A 46 mm piston with a steel ring runs in this sleeve at 7,000 rpm under 42 bar, inside an aluminium cylinder body. From the crankcase face the body's bore is 52.00 mm up to z = 64, then opens to a 62 mm water jacket that ends at z = 85, with a 2 mm pin standing 4 mm out of its floor at 28 mm radius toward +x; the head must bear on the sleeve alone, with a 49 × 1.5 mm O-ring in its face. The gas ways meet it at an 18 mm round intake (z = 29, +x), a 20 × 16 mm exhaust (z = 53, −x) and two 16 × 8 mm transfers (z = 48.5, ±y) that blow 35° toward +x and 15° upward. Yearly need: 80.

A steel ring needs a hard-wearing partner that holds oil, so the sleeve is cast iron, turned from continuously cast tube.

Up to z = 64 it is 52.09 mm outside and is shrunk into the body. Aluminium outgrows iron by about 13 millionths per degree, so the 0.09 mm of grip lasts for some 130 °C of warming. The wall there is 3 mm, backed by the body except at ±y, where the two transfer passages run up its bare outside to z = 54. The ring comes down to them only after 23 mm of its stroke, with most of the pressure spent; even the full 42 bar would give 4.2 × 46 / (2 × 3) = 32 MPa there, which is little for cast iron.

In the water jacket nothing backs it, so a collar of 56 mm makes the wall 5 mm: 4.2 MPa × 46 / (2 × 5) = 19 MPa. The collar's step rests on the jacket's floor, and its wide top gives the O-ring a face. The top stands 0.05 mm above the body, so the head touches the sleeve first.

A notch in the collar drops over the pin and lines up the ports, which are milled and drilled beforehand. Shrinking distorts the bore, so it is honed to 46 mm, and the collar ground, only after fitting. Turning the sleeve straight to these sizes would leave no stock for either, so its bore is first turned to 45.9 mm and its collar's top to z = 85.2. The program draws the finished sleeve.

Where the ports meet the bore, the ring could catch on a sharp edge and break. Each of these edges is therefore rounded to a radius of 0.5 mm, before the last honing.

CAD program (build123d, mm):

```python
"""Liner. Its bore is honed to size, and its collar is ground to stand proud, once it is in its cylinder; until then the bore is 45.9 and the top at z = 85.2."""

import math
from build123d import *

LEAD = 0.5
LINER_PRESS = 0.09
BORE = 46
BLOCK_W = 70
BLOCK_L = 85
LINER_D = 52
LINER_TOP_D = 56
JACKET_Z = 64
LINER_PROUD = 0.05
LINER_NOTCH = (2.1, 6)
INTAKE = (18, 29)
EXHAUST = (20, 16, 53)
EXHAUST_CORNER = 4
PORT_ROUND = 0.5  # radius of the ports' edges in the bore, so that the ring cannot catch
TRANSFER_PORT, TRANSFER_AIM, TRANSFER_RISE = (16, 8, 48.5), 35, 15  # loop scavenging: both ports aim up the wall that faces the exhaust
HIGH = (Align.CENTER, Align.CENTER, Align.MAX)
X = Vector(1, 0, 0)


def sin(degrees):
    return math.sin(math.radians(degrees))


def cos(degrees):
    return math.cos(math.radians(degrees))


def facing(point, way):
    """A place at point whose z points along way."""
    return Plane(origin=point, z_dir=way).location


def outline(points, plane=Plane.XZ, corner=0):
    """A closed sketch through points."""
    with BuildSketch(plane) as sketch:
        with BuildLine():
            Polyline(*points, close=True)
        make_face()
        if corner:
            fillet(sketch.vertices(), corner)
    return sketch.sketch


def drill(places, d, depth):
    """Holes from each place, down its z."""
    with Locations(*places):
        Cylinder(d / 2, depth, align=HIGH, mode=Mode.SUBTRACT)


def transfer_plane(side):
    """Across a transfer port where it meets the bore; its z points outward."""
    way = Vector(-sin(TRANSFER_AIM) * cos(TRANSFER_RISE), side * cos(TRANSFER_AIM) * cos(TRANSFER_RISE), -sin(TRANSFER_RISE))
    return Plane(origin=(0, side * BORE / 2, TRANSFER_PORT[2]), x_dir=(cos(TRANSFER_AIM), side * sin(TRANSFER_AIM), 0), z_dir=way)


def transfer_port(side):
    with BuildSketch(transfer_plane(side)) as sketch:
        RectangleRounded(*TRANSFER_PORT[:2], 3)
    return sketch.sketch


def exhaust_port():
    with BuildSketch(Plane.YZ) as sketch:
        with Locations((0, EXHAUST[2])):
            RectangleRounded(*EXHAUST[:2], EXHAUST_CORNER)
    return sketch.sketch


def liner_notch():
    with BuildSketch(Plane.YZ.offset(LINER_TOP_D / 2 - LINER_NOTCH[0] / 2)) as sketch:
        with Locations((0, JACKET_Z)):
            SlotOverall(2 * LINER_NOTCH[1], LINER_NOTCH[0], rotation=90)
    return sketch.sketch


INTAKE_PORT, PORT_DEPTH = facing((BLOCK_W / 2, 0, INTAKE[1]), X), 11
LINER_FIT, LINER_L = LINER_D + LINER_PRESS, BLOCK_L + LINER_PROUD  # shrunk in, with sealant under its collar
LINER_OUTSIDE = [(LINER_FIT / 2 - LEAD, 0), (LINER_FIT / 2, 1), (LINER_FIT / 2, JACKET_Z), (LINER_TOP_D / 2, JACKET_Z), (LINER_TOP_D / 2, LINER_L)]
LINER_INSIDE = [(BORE / 2 + 1, 0), (BORE / 2, 2), (BORE / 2, LINER_L)]

with BuildPart() as liner:
    revolve(Rot(0, 0, 135) * outline([*LINER_OUTSIDE, *LINER_INSIDE[::-1]]), Axis.Z)  # the solid's seam lies between two ports, clear of their rounded edges
    drill([INTAKE_PORT], INTAKE[0], BLOCK_W / 2)
    extrude(exhaust_port(), BLOCK_W, dir=-X, mode=Mode.SUBTRACT)
    for side in (-1, 1):
        extrude(transfer_port(side), PORT_DEPTH, both=True, mode=Mode.SUBTRACT)
    extrude(liner_notch(), LINER_NOTCH[0], dir=X, mode=Mode.SUBTRACT)
    # where the ports meet the bore
    mouths = [e for e in liner.edges() if all(abs(math.hypot(v.X, v.Y) - BORE / 2) < 1e-3 and 10 < v.Z < JACKET_Z for v in e.vertices())]
    fillet(mouths, PORT_ROUND)

result = liner.part
```
